- Job: hold a clear dome and the flange beneath it on the end of an underwater hull, and come off by hand for service.
- All distances run outward from the end of the hull tube.
- Tube: PVC-U with an external M108 x 1.5 thread, from -9 to 0 mm.
- Flange collar: 106 mm across, from 2 to 6 mm.
- Dome: a rim 106 mm across from 6 to 10.5 mm, then a body 94 mm across. The corner between them has a radius of 1.5 mm.
- A camera turns about a point on the axis at 14 mm, and everything ahead of that point must stay in view.
- Load: water pressure seats the joint by itself. At the surface, up to 0.07 MPa inside pushes outward on a 102 mm bore.
- Sea water, sun, and knocks against quay walls.
- Needed: 200 a year.

The worst pull is 0.07 x π/4 x 102² = 570 N, which is small for a thread this wide. That allows a plastic ring. Acetal runs freely on a PVC-U thread, doesn't corrode and turns well from tube. It must be black, UV-stabilised stock, as natural acetal chalks and cracks in the sun.

The ring is 24 mm long and 116 mm across, with 4 mm of wall over the thread. Its thread meshes with 7.5 of the tube's 9 mm, behind a 2.5 mm plain mouth that starts it straight; a relief groove ends it. Beyond that, a bore of 106.5 mm clears the collar and the dome's rim.

A lip 3.5 mm thick bears on the rim. Its inner corner is cut back by 1 mm, so it presses on the flat and not on the dome's radius, where it would wedge the acrylic. The lip ends level with the camera's centre, so it hides nothing ahead. Bending at its root stays under 5 MPa. The outer front edge has a 2 mm chamfer against knocks.

The mouth is this long so that the ring can always be tightened. Behind a mouth of only 1 mm, its thread would begin at -9 mm, just where the tube's ends, with no travel left: if the collar or the dome's rim were 0.1 mm thin, the ring would jam on the end of the thread and the dome would stay loose. With 2.5 mm it begins at -7.5 mm, which gives one turn in reserve and still leaves 7.5 mm, or five turns, in mesh.

A smooth outside would give a wet hand little hold, so twelve round flutes run along it, 8 mm wide and 1.5 mm deep. They leave 2.2 mm of wall over the relief groove, where the pull is under 1 MPa.

The model, in build123d:

```python
"""Clamp ring. z runs outward from its mouth, which lies 10 mm behind the end of the hull tube when the ring is home."""

from build123d import *

LEAD = 0.5  # lead-in chamfer
HULL_D = 108
RING_D, RING_W, RING_LIP, RING_EDGE = 116, 24, 3.5, 2
RING_PITCH = 1.5
RING_MOUTH_L = 2.5  # leaves one turn in reserve to tighten
RING_THREAD_L = 12
RING_FLUTES, RING_FLUTE_D, RING_FLUTE_DEPTH = 12, 13, 1.5  # hold for a wet hand; each is 8 wide at the surface
DOME_R = 47
ON_BASE = (Align.CENTER, Align.CENTER, Align.MIN)


def minor(d, pitch):
    """Bore for a female thread."""
    return d - pitch


def spin(points, plane=Plane.XZ, mode=Mode.ADD):
    """Revolves an outline of (diameter, place along the axis)."""
    with BuildSketch(plane) as outline:
        with BuildLine():
            Polyline([(d / 2, z) for d, z in points], close=True)
        make_face()
    revolve(outline.sketch, Axis(plane.origin, plane.y_dir), mode=mode)


def rod(d, z0, z1, mode=Mode.ADD):
    with Locations((0, 0, z0)):
        Cylinder(d / 2, z1 - z0, align=ON_BASE, mode=mode)


def bore(d, z0, z1):
    rod(d, z0, z1, Mode.SUBTRACT)


lip_d, lip_z, pilot = 2 * DOME_R + 1, RING_W - RING_LIP, minor(HULL_D, RING_PITCH)
with BuildPart() as ring:
    spin([
        (pilot, 0), (RING_D - 2 * LEAD, 0), (RING_D, LEAD), (RING_D, RING_W - RING_EDGE), (RING_D - 2 * RING_EDGE, RING_W),
        (lip_d + 2 * LEAD, RING_W), (lip_d, RING_W - LEAD), (lip_d, lip_z + 1), (lip_d + 2, lip_z), (pilot, lip_z),
    ])
    bore(HULL_D, 0, RING_THREAD_L)
    bore(HULL_D + 0.6, 0, RING_MOUTH_L)
    bore(HULL_D + 0.6, RING_THREAD_L, RING_THREAD_L + 2 * RING_PITCH)
    with PolarLocations((RING_D + RING_FLUTE_D) / 2 - RING_FLUTE_DEPTH, RING_FLUTES):
        bore(RING_FLUTE_D, 0, RING_W)

result = ring.part
```
